- This wheel takes the drive from a servo motor's pinion and passes it to a steel pinion on its own axis.
- Motor pinion: 9 teeth, module 0.3, 20°, profile shift +0.4, axis 8.25 mm away.
- Heights from the gear deck: motor pinion 0.1 to 1.6 mm, underside of the next wheel 1.55 mm.
- The steel pinion ends in eleven stub teeth (module 0.3, shift +0.4) turned down to 3.54 mm. They reach from 0.15 mm up to a shoulder at 1.2 mm, and this wheel goes on from below.
- Torque 0.022 N m with the motor stalled. Speed about 4,300 rpm.
- It should run quietly, in grease, up to 50 °C.
- Quantity: 200,000 a year.

The 8.25 mm centre distance at module 0.3 gives 55 teeth in all, so this wheel has 46. A shift of −0.4 balances the pinion's.

The tooth load is only 3.2 N, but the shift and 0.06 mm of backlash leave the tooth 0.49 mm thick at the root. Where one tooth carries the load alone, its lever is 0.48 mm. On a 1 mm face that makes 6 × 3.2 × 0.48 / 0.49² = 38 MPa. Acetal yields at about 50 MPa when it is 50 °C warm, so it carries a stall, with little to spare. After 2 s the control cuts the motor's current, and about 13 MPa remain. Acetal is also quieter than metal at this speed. It is moulded complete with its teeth.

The other weak point is the joint to the steel. A plain press fit in acetal relaxes and would slip. So the 3.47 mm bore only centres the wheel, by 0.07 mm of interference, and eleven ribs reaching in to 3.0 mm stand between the stubs and carry the torque. Each takes about 1.2 N, or 8 MPa on its side. They have 0.03 mm of play so that the stubs drop in. A cone at the upper end of the bore guides them.

CAD program (build123d, mm):

```python
"""First wheel. Its bore is pressed onto the pinion's stubs, and ribs between them carry the torque.

z = 0 is its underside, 0.2 mm above the gear deck; WHEEL_1_Z counts from the bottom of the servo's case.
"""

import math
from build123d import *

WHEEL_1 = (0.3, 46, -0.4, 0.06)
PINION_1 = (0.3, 11, 0.4, 0)
PRESSURE_ANGLE = 20


def tip_d(gear):
    module, teeth, shift, _ = gear
    return module * (teeth + 2 + 2 * shift)


def root_d(gear):
    return tip_d(gear) - 4.5 * gear[0]


WHEEL_1_Z = (13.4, 14.4)
SMALL_SEAT_D = 3.5
METAL_PRESS = 0.04
ACETAL_PRESS = 0.07
SEAT_RIB_D, SEAT_RIB_PLAY = 3, 0.03  # ribs in the first wheel's bore: across their tips, and each one's play between two stubs
BORE_LEAD_IN = 0.1
HANGING = (Align.CENTER, Align.CENTER, Align.MAX)


def level(z):
    return Plane.XY.offset(z)


def height(span):
    return span[1] - span[0]


def teeth_sketch(gear, z):
    """Involute teeth at height z, the first tooth on +x."""
    module, teeth, shift, backlash = gear
    pressure = math.radians(PRESSURE_ANGLE)
    base, root, tip = module * teeth / 2 * math.cos(pressure), root_d(gear) / 2, tip_d(gear) / 2
    at_pitch = (math.pi / 2 + 2 * shift * math.tan(pressure) - backlash / module) / teeth

    def half_tooth(r):
        roll = math.acos(min(base / r, 1))
        return at_pitch + (math.tan(pressure) - pressure) - (math.tan(roll) - roll)

    def point(tooth, r, angle):
        turn = angle + 2 * math.pi * tooth / teeth
        return r * math.cos(turn), r * math.sin(turn)

    foot = max(base, root)
    flank = [(r, half_tooth(r)) for r in (foot, 0.6 * foot + 0.4 * tip, tip)]
    half_foot = half_tooth(foot)
    with BuildSketch(level(z)) as sketch:
        with BuildLine():
            for k in range(teeth):
                rising, falling = ([point(k, r, side * a) for r, a in flank] for side in (-1, 1))
                ThreePointArc(*rising)
                ThreePointArc(rising[-1], point(k, tip, 0), falling[-1])
                ThreePointArc(*falling)
                Line(point(k, root, half_foot), point(k + 1, root, -half_foot))
                if base > root:
                    Line(point(k, root, -half_foot), rising[0])
                    Line(falling[0], point(k, root, half_foot))
        make_face()
    return sketch.sketch


bore_r, rib_r = (SMALL_SEAT_D + METAL_PRESS - ACETAL_PRESS) / 2, SEAT_RIB_D / 2
mouth_r, stubs = bore_r + BORE_LEAD_IN, teeth_sketch((*PINION_1[:3], -SEAT_RIB_PLAY), 0)
with BuildPart() as wheel:
    extrude(teeth_sketch(WHEEL_1, 0), amount=height(WHEEL_1_Z))
    with BuildSketch():
        add(stubs)
        Circle(bore_r, mode=Mode.INTERSECT)
        Circle(rib_r)
    extrude(amount=height(WHEEL_1_Z), mode=Mode.SUBTRACT)
    with Locations((0, 0, height(WHEEL_1_Z))):
        Cone(rib_r, mouth_r, mouth_r - rib_r, align=HANGING, mode=Mode.SUBTRACT)

result = wheel.part
```
